Along its sides a cart's deck overhangs the girder, and this bracket props it. Take the web's outer face and the deck's underside as datums. A skirt hangs from the deck with its inner face 109 mm out, and reaches 114.3 mm down. Below, a 12.7 mm seat plate lies 230.9 mm down and reaches 37.5 mm out. The bracket meets all four, in a welded frame. A load's foot can put 29 kN on the overhang, centred 61 mm from the web. 960 a year are needed.

A flat plate set on edge does the whole job: it fills the corner between web, deck, skirt and seat plate. It is laser-cut from S235, which welds to its neighbours without preparation.

The top is 109 mm wide and the outer edge follows the skirt for its full 114.3 mm. From there it slopes in to 35.5 mm at the seat plate, 2 mm short of that plate's edge, so that the weld has a ledge to lie on.

The load's moment is 29 kN × 61 mm = 1.8 kN m. Over the 231 mm joint with the web, in 12.7 mm plate, that makes 16 MPa. Strength would allow less; the thickness matches the seat plate, so both can come from the same sheet.

The model, in CadQuery:

```python
"""Gusset. x runs outward from the cart's middle, y up from the bottom of the wheel flanges; the web's outer face is at x = 877.525, the deck's underside at y = 557.95."""

import cadquery as cq

DECK_OVER_RAIL = 560
TREAD_R = 175
FLANGE_R = 192
AXLE_Z = FLANGE_R
DECK_Z = AXLE_Z - TREAD_R + DECK_OVER_RAIL
HEAVY, PLATE, LIGHT, SHIM_T = 19.05, 12.7, 6.35, 3.04  # plate thicknesses; deck, girders and beams are cut from one
UNDER = DECK_Z - HEAVY
SKIRT_H = 114.3
SKIRT_T = 9.525
SKIRT_X = 996
SKIRT_IN, SKIRT_Z = SKIRT_X - SKIRT_T, UNDER - SKIRT_H
WEB_X = 868
EDGE_X = 915
WEB_OUT = WEB_X + HEAVY / 2
BOX_TOP = 113
SEAT_STACK = SHIM_T + LIGHT + PLATE  # shim, pad and seat plate
SEAT_Z = AXLE_Z + BOX_TOP + SEAT_STACK

result = (
    cq.Workplane("XY")
    .polyline([(WEB_OUT, SEAT_Z), (EDGE_X - 2, SEAT_Z), (SKIRT_IN, SKIRT_Z), (SKIRT_IN, UNDER), (WEB_OUT, UNDER)])
    .close()
    .extrude(PLATE / 2, both=True)
)
```
